Between two stages of a toy's planetary reducer, something has to collect the motion of three planets and drive the next three as their sun. That's this piece. Two per product, 120,000 a year.

Distances run rearward from the reducer's front. Its sun end works among acetal planets from 10.35 to 13.75: 17 teeth, module 0.4, shifted −0.3, at 5.4 mm from the axis. The plate in front ends at 10.2, and that plate's pegs end at 14.1. Behind, it carries three more of these planets from 16.05 to 19.45, with bores tapering from 2.59 to 2.52 mm; the next plate begins at 20.0. The rings round both stages are 17.0 mm across inside. Each stage gives 5.4:1 against a fixed ring of 44 teeth.

It transmits up to 0.0041 N m and turns at up to 2,400 rpm. No shaft or bearing is available on the axis.

With no bearing to be had, the piece floats: the three planets round its sun centre it. One moulding keeps the sun true to its own pegs. It is nylon, to run on acetal planets.

The sun has 10 teeth, shifted +0.3 to thicken their roots and suit the planets. It reaches from the plate to 10.4, 0.2 mm short of the plate in front. Each tooth in mesh carries 0.0041 / (3 × 0.002) = 0.7 N.

The plate lies from 14.3 to 15.9, just behind the front pegs, and is 15.2 mm across, free inside the ring. Its own pegs are 3.9 mm long and taper from 2.4 to 2.32 mm, like the bores that run on them.

A blind hole about 1.4 mm wide is cored from the rear, through the plate and into the sun. Without it the sun would be the one thick lump and would sink as it cools. About 0.9 mm is left under the tooth roots.

CAD program (CadQuery, mm):

```python
"""Sun carrier."""

import math
import cadquery as cq

PLAY = 0.1  # what the pegs and the sun add to PLANET_W in length
DRAFT = 0.6
SLOPE = math.tan(math.radians(DRAFT))
PRESSURE_ANGLE = math.radians(20)
PLANET_MODULE = 0.4
SUN_T = 10
PLANET_T = 17
PLANET_SHIFT = 0.3
PLANET_ORBIT = PLANET_MODULE * (SUN_T + PLANET_T) / 2
PLANET_W = 3.8
PEG_D = 2.4
CARRIER_R = 7.6
CARRIER_T = 1.6
STAGE_AT = 10.2
STAGE_STEP = 5.7


def polar(radius, angle):
    return radius * math.cos(math.radians(angle)), radius * math.sin(math.radians(angle))


def turned(*corners):
    """A body of revolution about z from its (radius, height) corners."""
    return cq.Workplane("XZ").polyline(corners).close().revolve(360, (0, 0), (0, 1))


def post(diameter, start, end):
    """A round post or core pin, of that diameter at end and drafted wider toward start."""
    return turned((0, start), (diameter / 2 + SLOPE * abs(end - start), start), (diameter / 2, end), (0, end))


def toothed(plane, teeth, module, shift=0.0, backlash=0.2, tip=1.0, root=1.25):
    """An involute gear's outline, with its first tooth on +x; backlash, tip and root are in modules."""
    pitch_r = module * teeth / 2
    base_r, tip_r, root_r = pitch_r * math.cos(PRESSURE_ANGLE), pitch_r + module * (tip + shift), pitch_r - module * (root - shift)
    foot_r = max(base_r, root_r)
    middle_r = 0.6 * foot_r + 0.4 * tip_r

    def flank(radius, side, k):
        roll = math.acos(min(base_r / radius, 1))
        half = (math.pi / 2 + 2 * shift * math.tan(PRESSURE_ANGLE) - backlash / 2) / teeth + math.tan(PRESSURE_ANGLE) - PRESSURE_ANGLE - math.tan(roll) + roll
        return polar(radius, k * 360 / teeth + side * math.degrees(half))

    outline = plane.moveTo(*flank(root_r, -1, 0))
    for k in range(teeth):
        if foot_r > root_r:
            outline = outline.lineTo(*flank(foot_r, -1, k))
        outline = (
            outline.threePointArc(flank(middle_r, -1, k), flank(tip_r, -1, k))
            .lineTo(*flank(tip_r, 1, k))
            .threePointArc(flank(middle_r, 1, k), flank(foot_r, 1, k))
        )
        if foot_r > root_r:
            outline = outline.lineTo(*flank(root_r, 1, k))
        outline = outline.lineTo(*flank(root_r, -1, k + 1))
    return outline.close()


PEGS = [polar(PLANET_ORBIT, 120 * k) for k in range(3)]


def sun_teeth(plane):
    return toothed(plane, SUN_T, PLANET_MODULE, PLANET_SHIFT, tip=0.85, root=1.15)


def carrier_plate(face):
    plate = post(2 * CARRIER_R, face, face - CARRIER_T)
    peg = post(PEG_D - 0.08, face, face + PLANET_W + PLAY)
    for x, y in PEGS:
        plate = plate.union(peg.translate((x, y, 0)))
    return plate


def make_sun_carrier():
    face = STAGE_AT + STAGE_STEP
    sun = sun_teeth(cq.Workplane("XY", origin=(0, 0, face - CARRIER_T))).extrude(-PLANET_W - PLAY)
    return carrier_plate(face).union(sun).cut(post(1.4, face, STAGE_AT + 1.4))


result = make_sun_carrier()
```
